Worn on the back, a box of drives and electronics needs a removable top that doesn't dig into a chair. From the middle of the tray's floor, with x across the back and y up the spine: the tray is 150 × 110 mm, its side walls end at a height of 20 mm, and its arched end walls rise to 39.8 mm. Wiring reaches 38.5 mm near the middle. Four M3 screws come up from below at x = ±69, y = −47 and 26, and stand 5 mm above the joint. On the right, the tray's wall rises to 28 mm between y = −25 and 13, with 45° flanks, and a control board inside it spans y = −30 to 20, with its outer face at x = 68 and its top at a height of 30.4 mm. The whole box may be 60 mm deep. Production is 30 a year.

A plain arch, open at both ends, covers the tray, whose end walls close it. It is 150 × 110 mm with 2 mm walls. The crown has 300 mm radius and the shoulders 15 mm, so it has no edge along its sides to press on a chair. Left square, the arched edges at its two ends could dig in when the wearer leans back at a slant, so each has a 1 mm chamfer on the outside, which takes half the wall's thickness. At 42 mm the box is well under its limit, and the inside clears the end walls by 0.2 mm, the control board by nearly 0.4 mm and the wiring by over 1 mm.

Thirty a year suits filament-printed ABS. Printed standing on one end, the arch is a set of upright walls and needs no supports: the chamfer at its foot leans out at only 45°.

A 2 mm wall is too thin to take the screws. A rib 9 mm wide and 7 mm high runs inside each side wall, with holes 4 mm in diameter and 5.8 mm deep for threaded inserts. One end of each rib slopes away by 9 mm over about 12 mm, so that it grows out of the wall as it prints.

The right rib is interrupted for the control board, and that wall is notched to clear the raised panel by 0.2 mm.

The model, in FreeCAD:

```python
"""Lid."""

import math
import FreeCAD as App
import Part
from FreeCAD import Vector

BOX_W, BOX_L, BOX_H, BOX_WALL, BOX_SIDE, BOX_CORNER, BOX_CROWN = 150, 110, 42, 2, 20, 15, 300
LID_SCREWS, LID_RIB = [(x, y) for x in (-69, 69) for y in (-47, 26)], (9, 7)
CONTROL_BOARD = (50, 28)
CONTROL_AT = (66.4, -5, 16.4)
PANEL_Y, PANEL_TOP = (-25, 13), 28  # the tray's wall rises behind the controls


def sin(degrees):
    return math.sin(math.radians(degrees))


def cos(degrees):
    return math.cos(math.radians(degrees))


def about(width, middle=0):
    return middle - width / 2, middle + width / 2


def block(x, y, z):
    """A box between two limits on each axis."""
    return Part.makeBox(x[1] - x[0], y[1] - y[0], z[1] - z[0], Vector(x[0], y[0], z[0]))


def prism(section, span, axis="x"):
    """Extrudes a list of corners between two limits on an axis. The section lies in the other two, in the order x, y, z."""
    start, length = span[0], span[1] - span[0]
    if axis == "x":
        points, along = [Vector(start, a, b) for a, b in section], Vector(length, 0, 0)
    elif axis == "y":
        points, along = [Vector(a, start, b) for a, b in section], Vector(0, length, 0)
    else:
        points, along = [Vector(a, b, start) for a, b in section], Vector(0, 0, length)
    return Part.Face(Part.makePolygon(points + points[:1])).extrude(along)


def dome_run(depth, y):
    """The outside of the box across the back, from the right edge of its floor to the left, moved inwards by depth."""
    inset = BOX_W / 2 - BOX_CORNER
    angle = math.degrees(math.asin(inset / (BOX_CROWN - BOX_CORNER)))
    rise = BOX_H - BOX_CROWN + (BOX_CROWN - BOX_CORNER) * cos(angle)
    radius = BOX_CORNER - depth
    right = [Vector(inset + radius * cos(a), y, rise + radius * sin(a)) for a in (0, (90 - angle) / 2, 90 - angle)]
    left = [Vector(-p.x, y, p.z) for p in reversed(right)]
    return [
        Part.LineSegment(Vector(inset + radius, y, 0), right[0]).toShape(),
        Part.Arc(*right).toShape(),
        Part.Arc(right[-1], Vector(0, y, BOX_H - depth), left[0]).toShape(),
        Part.Arc(*left).toShape(),
        Part.LineSegment(left[-1], Vector(-inset - radius, y, 0)).toShape(),
    ]


def panel_outline(grow=0):
    """y and z of the raised part of the tray's right wall"""
    (low, high), rise = PANEL_Y, PANEL_TOP - BOX_SIDE + 1
    return [(low - rise - 2 * grow, BOX_SIDE - 1), (high + rise + 2 * grow, BOX_SIDE - 1), (high + grow, PANEL_TOP + grow), (low - grow, PANEL_TOP + grow)]


ribs = []
for side in (1, -1):  # ribs for the inserts
    edge = side * (BOX_W / 2 - BOX_WALL)
    rib = prism([(edge + side, BOX_SIDE), (edge - side * LID_RIB[0], BOX_SIDE), (edge - side * LID_RIB[0], BOX_SIDE + LID_RIB[1]), (edge - side, BOX_SIDE + LID_RIB[1])], about(BOX_L - 2 * BOX_WALL - 0.6), "y")
    corner = prism([(edge + side, BOX_L / 2 - BOX_WALL), (edge - side * LID_RIB[0], BOX_L / 2 - BOX_WALL), (edge - side * LID_RIB[0], BOX_L / 2 - BOX_WALL - 1.5 * LID_RIB[0])], (BOX_SIDE, BOX_SIDE + LID_RIB[1]), "z")
    ribs.append(rib.cut(corner))

(low, high), wall = about(CONTROL_BOARD[0] + 1, CONTROL_AT[1]), BOX_W / 2 - BOX_WALL
room = prism([(wall + 1, low), (wall + 1, high), (wall - LID_RIB[0], high), (wall - LID_RIB[0], low - LID_RIB[0] - 1)], (0, BOX_H), "z")  # room of the control board
ribs = [rib.cut(room) for rib in ribs]

outside, inside = dome_run(0, -BOX_L / 2), dome_run(BOX_WALL, -BOX_L / 2)
right_foot, left_foot = [
    Part.makeLine(Vector(side * BOX_W / 2, -BOX_L / 2, 0), Vector(side * (BOX_W / 2 - BOX_WALL), -BOX_L / 2, 0))
    for side in (1, -1)
]
outline = Part.Wire(outside + [left_foot] + inside[::-1] + [right_foot])
dome = Part.Face(outline).extrude(Vector(0, BOX_L, 0))
crown = [e for e in dome.Edges if e.BoundBox.ZMax > BOX_H - BOX_WALL / 2 and e.BoundBox.YLength < 1]
dome = dome.makeChamfer(1, crown)  # outer edges of both ends: from the crown it runs on round the shoulders and down the sides

lid = dome.multiFuse(ribs).removeSplitter()
lid = lid.cut(prism(panel_outline(0.2), (wall - LID_RIB[0], BOX_W)))
lid = lid.cut(block(about(BOX_W + 2), about(BOX_L), (0, BOX_SIDE)))
for x, y in LID_SCREWS:
    lid = lid.cut(Part.makeCylinder(4 / 2, 5.8, Vector(x, y, BOX_SIDE)))

result = lid.removeSplitter()
Part.show(result)
```
